Each wrist joint of a robot arm needs a body that holds its drive and carries the neighbouring link on a side branch. Datum: the crossing of joint axis Z and branch axis X.

- Reducer, 70 mm diameter: enters from −Z, seats at Z −20. Its seal fills the mouth at Z −43. Eight M3 screws on a 64 mm circle, first at 22.5°, pass through to the motor.
- Motor: 56 mm spigot, 3 mm long, flange seat at Z −15. On the same circle, M2 screws at 0° and 120°, a 2 mm dowel at 180°. Clear 69 mm behind.
- Cap: 76 mm round rim in a plane tilted 15°, crossing Z at 33, highest toward +X.
- Link clamp: 60 mm lip, X 49 to 52; 56.6 mm neck, X 46 to 49; bore 52.8 mm; 2 mm dowel at radius 26.5, toward −Z.
- Wires pass from branch to motor space.
- 36 N m peak, IP54, 1,800 a year.

Two hollow cylinders cross, with a bulkhead inside one of them. No plain steel core could be drawn out of that, so the part is cast in A356 in a gravity die round a sand core. The seats are then milled from three sides and the outside is painted.

The bulkhead is 5 mm thick, from Z −20 to −15. The reducer sits on one face and the motor on the other, so the same eight screws clamp both. At 36 N m each carries 36,000 / (32 × 8) = 141 N. The M2 holes are tapped and hold the motor while the reducer is off.

Outer walls are 3 mm, but only 2.2 mm where the barrel is sunk by 0.8 mm: round the reducer's mouth, and up to Z −22 on both flanks. A 6 mm fillet blends barrel and branch. Between the wall round the reducer and the branch's end wall, the core would shrink to a 2.5 mm fin of sand that breaks off. Where the two come within 5 mm, I fill the gap with metal.

The clamp's neck and lip are part of the casting, with a slot in the bore for the dowel.

The part in CadQuery (millimetres):

```python
"""Wrist housing."""

from math import radians, sqrt, tan

import cadquery as cq

WRIST_PITCH = 100  # along the branch, from this origin to that of the neighbouring link's frame
CLEAR = {2: 2.4, 3: 3.4, 4: 4.5, 8: 9}
PILOT = 0.005
SLIP = 0.02
CLAMP_JAW = 3
CLAMP_LIP = 3
CORE_LEAST, FILL_SINK, FILL_STEP = 5, 0.2, 1.5  # a housing core's thinnest sand; the metal in its place lies so far behind and within the bored mouth
ARCH_DEPTH = 0.8
TRUNK_ANGLE = 0
BRAKE_ANGLE = 120
MOTOR_DOWEL_ANGLE = 180

# The joint's frame: z from the output to the cap, x along the side branch, origin where the two meet.
r, branch_r, blend, front = 38, 37.4, 6, -43
seam_z, slant = 33, 15
arch_top, arch_r = -22, 47
wall, mouth_r, mouth_t, ledge_t, ledge_r = 3, 26.4, 6, 5, 28  # housing
coupling_l, lip_r, neck_r = 11, 30, 28.3  # coupling
dowel_d, dowel_r = 2, 26.5
m, gear_r, gear_l, gear_pcr, gear_screws = 3, 35, 23, 32, 8  # reducer
cam_m, can_pcr = 2, 32  # motor

seat = front - coupling_l  # shoulder of the next link
mate = seat + CLAMP_JAW + CLAMP_LIP  # where link and output flange meet
branch = WRIST_PITCH + seat  # barrel axis to the shoulder of the branch
ledge = front + gear_l
ledge_back = ledge + ledge_t
keyway_width = dowel_d + 2 * SLIP


def turned(profile):
    """A revolved piece, from the corners (r, z) of its half section."""
    return cq.Workplane("XZ").polyline(profile).close().revolve(360, (0, 0, 0), (0, 1, 0))


def collar():
    """A link's neck and lip, from its shoulder outside, over its end, to its mouth."""
    back = seat + CLAMP_JAW
    piece = turned([(neck_r, seat), (neck_r, back), (lip_r, back), (lip_r, mate),
                    (mouth_r + 0.3, mate), (mouth_r, mate - 0.3), (mouth_r, seat)])
    return piece.rotate((0, 0, 0), (0, 1, 0), 90).translate((WRIST_PITCH, 0, 0))


def keyway():
    """The dowel's room in a link's mouth."""
    end = cq.Plane(origin=(WRIST_PITCH + mate, 0, 0), xDir=(0, 0, -1), normal=(1, 0, 0))
    return (
        cq.Workplane(end)
        .center(dowel_r - dowel_d / 2, 0)
        .slot2D(dowel_d + keyway_width, keyway_width)
        .extrude(-CLAMP_LIP)
    )


def tee_skin():
    """Barrel and branch, blended, with their ends left long."""
    toe = branch_r + blend
    arch = (  # sunk into both flanks at the output end
        cq.Workplane("XZ")
        .center(0, arch_top - arch_r)
        .circle(arch_r)
        .extrude(r + 1, both=True)
        .cut(cq.Workplane("XY").cylinder(8 * r, r - ARCH_DEPTH))
        .cut(cq.Workplane("YZ").ellipse(toe * r / (r + blend) + 0.3, toe + 0.5).extrude(2 * r))  # it ends at the blend
    )
    barrel = cq.Workplane("XY").cylinder(3 * r, r).rotate((0, 0, 0), (0, 0, 1), 180)
    side = (
        cq.Workplane(cq.Plane(origin=(0, 0, 0), xDir=(0, 0, 1), normal=(1, 0, 0)))
        .circle(branch_r)
        .extrude(2 * r)
    )
    return (
        barrel.union(side)
        .edges()
        .filter(lambda e: e.geomType() not in ("LINE", "CIRCLE"))
        .fillet(blend)
        .cut(arch)
    )


def tee_room(reach=120):
    """The inside of a housing."""
    inner, drum, neck = r - wall, r - 0.5, branch - mouth_t
    hollow = CORE_LEAST / 2
    half = sqrt((drum + hollow) ** 2 - (neck - hollow) ** 2)
    flanks = [(neck - hollow, -half), (neck - hollow, half)]

    # the wall round the reducer and the branch's end wall are one where they come close
    fill = (
        cq.Workplane("XY")
        .polyline([(0, 0), flanks[0], (neck, -half), (neck, half), flanks[1]])
        .close()
        .extrude(-r)
        .cut(cq.Workplane("XY").pushPoints(flanks).circle(hollow).extrude(-r))
    )
    for fill_r, depth in ((mouth_r - FILL_STEP, neck), (mouth_r, FILL_SINK)):
        fill = fill.cut(cq.Workplane("YZ", origin=(neck, 0, 0)).circle(fill_r).extrude(-depth))

    branch_room = turned([(0, 0), (branch_r - wall, 0), (branch_r - wall, neck - 2), (branch_r - wall - 2, neck),
                          (mouth_r, neck), (mouth_r, reach), (0, reach)]).rotate((0, 0, 0), (0, 1, 0), 90)
    reducer_wall = turned([(0, -reach), (drum, -reach), (drum, ledge_back - 1), (0, ledge_back - 1)])  # wall round the reducer
    barrel_room = turned([(0, -reach), (gear_r + PILOT, -reach), (gear_r + PILOT, ledge), (ledge_r, ledge),
                          (ledge_r, ledge_back), (inner, ledge_back), (inner, reach), (0, reach)])
    bulkhead = turned([(ledge_r, ledge), (inner, ledge), (inner, ledge_back), (ledge_r, ledge_back)])  # bulkhead
    return branch_room.cut(reducer_wall).cut(fill).union(barrel_room).cut(bulkhead)


def bulkhead_holes():
    face = cq.Workplane("XY", origin=(0, 0, ledge))
    gear = face.polarArray(gear_pcr, 180 / gear_screws, 360, gear_screws).circle(CLEAR[m] / 2).extrude(ledge_t)
    # Two screws hold the motor while the reducer is off; the driver reaches them from the cap's side,
    # through notches in the motor's brake plate.
    motor = face.polarArray(can_pcr, TRUNK_ANGLE, 0, 1).circle(cam_m / 2).extrude(ledge_t)
    brake = motor.rotate((0, 0, 0), (0, 0, 1), BRAKE_ANGLE - TRUNK_ANGLE)
    dowel = (
        cq.Workplane("XY", origin=(0, 0, ledge))
        .center(can_pcr, 0)
        .circle((dowel_d + 0.1) / 2)
        .extrude(ledge_t)
        .rotate((0, 0, 0), (0, 0, 1), MOTOR_DOWEL_ANGLE)
    )
    return [gear, motor, brake, dowel]


def tee_shell():
    rise = tan(radians(slant))
    bounds = (
        cq.Workplane("XZ")
        .polyline([(-2 * r, front), (branch, front), (branch, seam_z + branch * rise), (-2 * r, seam_z - 2 * r * rise)])
        .close()
        .extrude(2 * r, both=True)
    )
    shell = tee_skin().intersect(bounds).cut(tee_room())
    for holes in bulkhead_holes():
        shell = shell.cut(holes)
    return shell


housing = tee_shell().union(collar()).cut(keyway())

result = housing
```
